A roller rides on the soil ahead of a planting cup, and this arm turns its height into the pull of a control wire. From the arm's pivot, a 10 mm shoulder with 8.6 mm of room along it, the roller's 15 mm axle hangs 115 mm behind and 151 mm below at rest, and must be held rigidly. The arm swings up 40° from there. A fixed 5 mm pin, 19 mm straight below the pivot, reaches 4 mm into the arm's plane and has to stop it at both ends. The wire's M6 stud sits 20 mm from the pivot, 20° above forward. Roller and axle weigh about 0.6 kg, and the roller's middle lies 142 mm to one side; mud is constant. Build 300 a year.

Everything lies in one plane, so a laser-cut plate does nearly the whole job. Two holes need more. The pivot's shoulder measures 9.96 mm, and a laser-cut, painted hole would bind on it, so that hole is cut at 9 mm, drilled and reamed to 10 H8, and kept free of paint. The stud's hole is cut at 5 mm and tapped M6. I take 8 mm S235: it leaves 0.6 mm of end play on the shoulder, which rolled plate and paint need, and it gives the wire's stud a full thread.

The arm is 190 mm between pivot and axle, tapering from 34 to 30 mm. The axle goes into a 15.2 mm hole and is welded, because the roller hangs on it from one side.

For the stops I cut a curved slot at 19 mm radius instead of adding two lugs. It is 6 mm wide for the 5 mm pin, so some dirt does not jam it, and it allows about 41°. The plate widens round the slot and runs out to the wire's stud, where each degree of swing moves the wire 0.35 mm.

The model, in CadQuery:

```python
"""Sensor arm, lying flat with its pivot at the origin: x runs forward, y up and z through the plate."""

import math
import cadquery as cq

SIDES = (1, -1)  # outer, inner edge of the slot


def polar(r, angle, about=(0, 0)):
    return about[0] + r * math.cos(math.radians(angle)), about[1] + r * math.sin(math.radians(angle))


def heading(a, b):
    return math.degrees(math.atan2(b[1] - a[1], b[0] - a[0]))


def less(a, b):
    return a[0] - b[0], a[1] - b[1]


STOP_PIN = 5
SENSOR_PIVOT = (175, 232)
CUP_FLOOR, DEPTHS = 4, (40, 60)  # the lowest level that the planting cup reaches; the least and the greatest planting depth
SOIL = CUP_FLOOR + sum(DEPTHS) / 2  # where the sensor keeps the soil's surface at the middle depth
ROLLER, ROLLER_AXLE, SENSOR_LONG, SENSOR_THICK, SENSOR_LIFT = (90, 120), 15, 190, 8, 40
ROLLER_AT = polar(SENSOR_LONG, 180 + math.degrees(math.asin((SENSOR_PIVOT[1] - SOIL + 18 - ROLLER[0] / 2) / SENSOR_LONG)), SENSOR_PIVOT)
SENSOR_EYE = polar(20, 20)


def hull(thick, *circles):
    """A plate bounded by a taut band, anticlockwise round circles (x, y, radius)."""
    normals = [heading(a, b) - math.degrees(math.acos((a[2] - b[2]) / math.dist(a[:2], b[:2]))) for a, b in zip(circles, circles[1:] + circles[:1])]
    outline = cq.Workplane("XY")
    for k, c in enumerate(circles):
        start, end = normals[k - 1], normals[k]
        wrap = (end - start) % 360
        first, middle, last = (polar(c[2], start + wrap * f, c) for f in (0, 0.5, 1))
        outline = outline.lineTo(*first) if k else outline.moveTo(*first)
        outline = outline.threePointArc(middle, last)
    return outline.close().extrude(thick)


def link(thick, a, b, wide, other=None):
    """A bar with round ends from a to b."""
    return hull(thick, (*a, wide / 2), (*b, (other or wide) / 2))


def arc_slot(thick, r, start, end, wide, about=(0, 0)):
    """The room for a pin of that width that swings from start to end."""
    outer, inner = ([polar(r + way * wide / 2, a, about) for a in (start, (start + end) / 2, end)] for way in SIDES)
    caps = [polar(wide / 2, a + turn, polar(r, a, about)) for a, turn in ((start, -90), (end, 90))]
    return (
        cq.Workplane("XY")
        .moveTo(*outer[0])
        .threePointArc(outer[1], outer[2])
        .threePointArc(caps[1], inner[2])
        .threePointArc(inner[1], inner[0])
        .threePointArc(caps[0], outer[0])
        .close()
        .extrude(thick)
    )


roller = less(ROLLER_AT, SENSOR_PIVOT)
arm = (
    link(SENSOR_THICK, (0, 0), roller, 34, 30)
    .union(hull(SENSOR_THICK, (0, 0, 17), (0, -19, 10), (*polar(19, 270 + SENSOR_LIFT), 10), (*SENSOR_EYE, 8)))
    .cut(arc_slot(SENSOR_THICK, 19, 271, 269 + SENSOR_LIFT, STOP_PIN + 1))
    .faces(">Z")
    .workplane(origin=(0, 0, 0))
    .pushPoints([(0, 0)])
    .hole(10)
    .pushPoints([roller])
    .hole(ROLLER_AXLE + 0.2)
    .pushPoints([SENSOR_EYE])
    .hole(6)
)

result = arm
```
